Fixed axle for a pair of twin wheels; all positions from the middle of the leg that holds it.

- Leg: 80 mm thick, bored 90 mm. The axle must not turn or creep, and must be fitted from one side.
- Wheels: one on each side, inner faces at 50 mm, centres at 115 mm.
- Each wheel has two taper roller bearings with 70 mm bore, at 62 to 87 and 98 to 123 mm.
- Inboard of them a lip seal runs on 80 mm, at 50 to 60 mm.
- An M65 × 2 locknut, 21 mm thick, sets the bearings. The hub's cap starts at 174 mm.
- Load 107 kN a pair; on a bad floor one wheel can take all of it.
- Slow rolling, greased, dusty floor. 120 a year.

The worst section is the 70 mm bearing seat at its shoulder. One wheel with 107 kN, 53 mm further out, bends it with 5.7 kN m: 168 MPa. I turn the axle from 42CrMo4 for that.

A loaded axle cracks from sharp inside corners. So the one at that shoulder has a radius of 1.2 mm, which the bearing's 1.5 mm chamfer clears, and so has the one where each seal land begins, at 49 mm, which sees 140 MPa. There the radius ends at 50.2 mm, short of the seal's lip.

At the leg's faces one wheel bends the axle most, with 8.0 kN m: 112 MPa at the collar and 126 MPa in the circlip's groove. The collar's corner has a radius of 0.8 mm, which the 1 mm chamfer of the leg's bore clears, and the groove's corners have 0.3 mm, the most that the 3 mm circlip allows.

The middle is ground 0.09 mm over 90 mm and pressed into the leg. A 100 mm collar, 9 mm wide, stops it on one side, and a circlip in an 86.5 mm groove holds it on the other. On the circlip's side nothing is thicker than the pressed middle, so the axle goes in from one side.

From the leg outward each end steps down in the order of assembly: 80 mm for the seal, 70 mm for the bearings, then M65 × 2. The seal's land tapers by 1 mm in radius at its end, to lead the lip on. The bearing seat stops 5 mm short of the outer bearing's face, so the nut always clamps the bearing. Seats and seal lands are ground in one holding, which keeps both wheels in line.

CAD program (FreeCAD, mm):

```python
"""Idler axle. It goes into the leg up to its collar, and a circlip holds it from the other side."""

import math

import FreeCAD as App
import Part
from FreeCAD import Vector

IDLER_IN = 50
LEG_T = 80
TAPER_BORE = 70
TAPER_W = 25
TAPER_ATS = (12, 48)
AXLE_D, AXLE_GRIP, AXLE_L, AXLE_LAND, COLLAR_D, COLLAR_T = 90, 0.09, 296, 80, 100, 9
CIRCLIP_GROOVE = 86.5
CIRCLIP_GROOVE_W = 3.15
NUT_THREAD = 65
RELIEF_W, RELIEF_D = 4.15, 62
IDLER_SEAL_LEAD = 1
IDLER_SEAL_LEAD_L = 3
SHOULDER_R, COLLAR_R, GROOVE_R = 1.2, 0.8, 0.3  # under the bearing's chamfer, the leg's chamfer and the circlip


def half_section(points, rounded=()):
    """A turned outline of (radius, z) points; rounded holds square corners, each with its radius."""
    radii = dict(rounded)
    corners = [Vector(r, 0, z) for r, z in points]
    count = len(corners)
    edges, at = [], corners[0]
    for i in range(1, count + 1):
        corner = corners[i % count]
        radius = radii.get(points[i % count])
        if radius is None:
            edges.append(Part.LineSegment(at, corner).toShape())
            at = corner
            continue
        back = (corners[i - 1] - corner).normalize() * radius
        ahead = (corners[(i + 1) % count] - corner).normalize() * radius
        arc_middle = corner + (back + ahead) * (1 - math.sqrt(0.5))
        edges.append(Part.LineSegment(at, corner + back).toShape())
        edges.append(Part.Arc(corner + back, arc_middle, corner + ahead).toShape())
        at = corner + ahead
    return Part.Face(Part.Wire(edges))


AXLE_SHOULDER = IDLER_IN + TAPER_ATS[0]
NUT_AT = IDLER_IN + TAPER_ATS[1] + TAPER_W
AXLE_SEAT_END = NUT_AT - 5
COLLAR_END, CIRCLIP_AT = LEG_T / 2 + COLLAR_T, -LEG_T / 2 - CIRCLIP_GROOVE_W

big, land, seat, thread, end = (AXLE_D + AXLE_GRIP) / 2, AXLE_LAND / 2, TAPER_BORE / 2, NUT_THREAD / 2, AXLE_L / 2
half = [(land, COLLAR_END), (land, AXLE_SHOULDER - IDLER_SEAL_LEAD_L), (land - IDLER_SEAL_LEAD, AXLE_SHOULDER),
        (seat, AXLE_SHOULDER), (seat, AXLE_SEAT_END - 1), (seat - 1, AXLE_SEAT_END), (RELIEF_D / 2, AXLE_SEAT_END),
        (RELIEF_D / 2, AXLE_SEAT_END + RELIEF_W), (thread, AXLE_SEAT_END + RELIEF_W), (thread, end - 1.5), (thread - 1.5, end), (0, end)]
middle = [(big - 1, -COLLAR_END), (big, 2 - COLLAR_END), (big, CIRCLIP_AT), (CIRCLIP_GROOVE / 2, CIRCLIP_AT), (CIRCLIP_GROOVE / 2, -LEG_T / 2), (big, -LEG_T / 2),
          (big, LEG_T / 2), (COLLAR_D / 2, LEG_T / 2), (COLLAR_D / 2, COLLAR_END - 1), (COLLAR_D / 2 - 1, COLLAR_END)]
# A loaded axle cracks from sharp inside corners
rounded = [*[((r, s * z), SHOULDER_R) for r, z in ((seat, AXLE_SHOULDER), (land, COLLAR_END)) for s in (-1, 1)],
           ((big, LEG_T / 2), COLLAR_R), *[((CIRCLIP_GROOVE / 2, z), GROOVE_R) for z in (CIRCLIP_AT, -LEG_T / 2)]]
section = half_section([*middle, *half, *[(r, -z) for r, z in reversed(half)]], rounded)

result = section.revolve(Vector(0, 0, 0), Vector(0, 0, 1), 360)
Part.show(result)
```
